One pin design has to serve all three free pivots in each leg of an outdoor robot, twelve in a robot and 240 a year.

At every pivot it is fixed in a holder, and a link swings on it through up to about 115 degrees. Distances are from the holder's back face.

- Holder: 11 or 14 mm thick, with an 8 mm hole chamfered 0.5 mm at the back and, in the 11 mm holder, at the front too. The pin goes in from the back.
- Link: two plain lined bushes, bore 8.02 mm, with flanges 15 mm across. The outer flange ends at 27 mm at every pivot.
- A washer, 15 mm outside with a 5.3 mm bore, closes the outer end. The link must turn freely, with about 0.1 mm of end play.
- Worst load: 680 N across the pin, centred at 20.5 mm.
- Mud and water reach it, and nobody will grease it.

Ungreased bushes in mud need a hard, smooth journal that resists rust, so the pin is stainless 420, turned, hardened and ground.

It has two ground diameters. The seat is 8.025 mm, a press in the 8 mm hole, and 10.5 mm long, so it ends within even the 11 mm holder, before the chamfer. From there the journal is 7.98 mm, which passes the hole freely and runs in the bushes. A head 15 mm wide and 1.5 mm thick stops the pin at the holder's back.

The pin ends at 27.1 mm. An M5 screw pulls the washer against that end and not against the link, so the 0.1 mm of play comes from the pin's length and needs no adjustment. The thread is 9 mm deep.

Bending is worst where the press grip ends, 10 mm from the load: 680 x 10 on a 7.98 mm section gives 136 MPa, low for hardened steel.

CAD program (CadQuery, mm):

```python
"""Pivot pin. Pressed in from behind up to its head. An M5 screw holds a washer on its end, and that leaves the link its end float"""

import cadquery as cq

PITCH = {2: 0.4, 2.5: 0.45, 3: 0.5, 4: 0.7, 5: 0.8, 6: 1}
LEAD_IN = 0.3
PIN_FIT = 0.02  # the journal is so much under the holder's hole
THIGH_T = 14
LINK_T = 11
PIVOT_D = 8
FLANGE_D = 15
FLANGE_T = 1
PIVOT_PRESS = 0.025
PIVOT_GRIP = 10.5
PIVOT_HEAD_T = 1.5
PIVOT_THREAD = 9
PIVOT_FLOAT = 0.1
PIVOT_STACK = THIGH_T + LINK_T + 2 * FLANGE_T  # from the pin's head to its washer, at all three pivots
DRILL_PAST = 2


def blind(d, depth, core, z, past=DRILL_PAST):
    """Blind hole from z downward, tapped or reamed to that depth and drilled on at its core size."""
    return (
        cq.Workplane("XZ", origin=(0, 0, z))
        .polyline([
            (0, 0),
            (d / 2, 0),
            (d / 2, -depth),
            (core / 2, -depth),
            (core / 2, -depth - past),
            (0, -depth - past - 0.3 * core),
        ])
        .close()
        .revolve(360, (0, 0, 0), (0, 1, 0))
    )


def pivot_pin_section():
    """(radius, z) corners of the turned pin."""
    seat, journal, end = (PIVOT_D + PIVOT_PRESS) / 2, (PIVOT_D - PIN_FIT) / 2, PIVOT_STACK + PIVOT_FLOAT
    head = FLANGE_D / 2
    return [
        (0, end),
        (journal - LEAD_IN, end),
        (journal, end - LEAD_IN),
        (journal, PIVOT_GRIP),
        (seat, PIVOT_GRIP),
        (seat, 0.4),
        (seat + 0.4, 0),
        (head, 0),
        (head, -PIVOT_HEAD_T + 0.5),
        (head - 0.5, -PIVOT_HEAD_T),
        (0, -PIVOT_HEAD_T),
    ]


result = (
    cq.Workplane("XZ")
    .polyline(pivot_pin_section())
    .close()
    .revolve(360, (0, 0, 0), (0, 1, 0))
    .cut(blind(5, PIVOT_THREAD, 5 - PITCH[5], PIVOT_STACK + PIVOT_FLOAT))
)
```
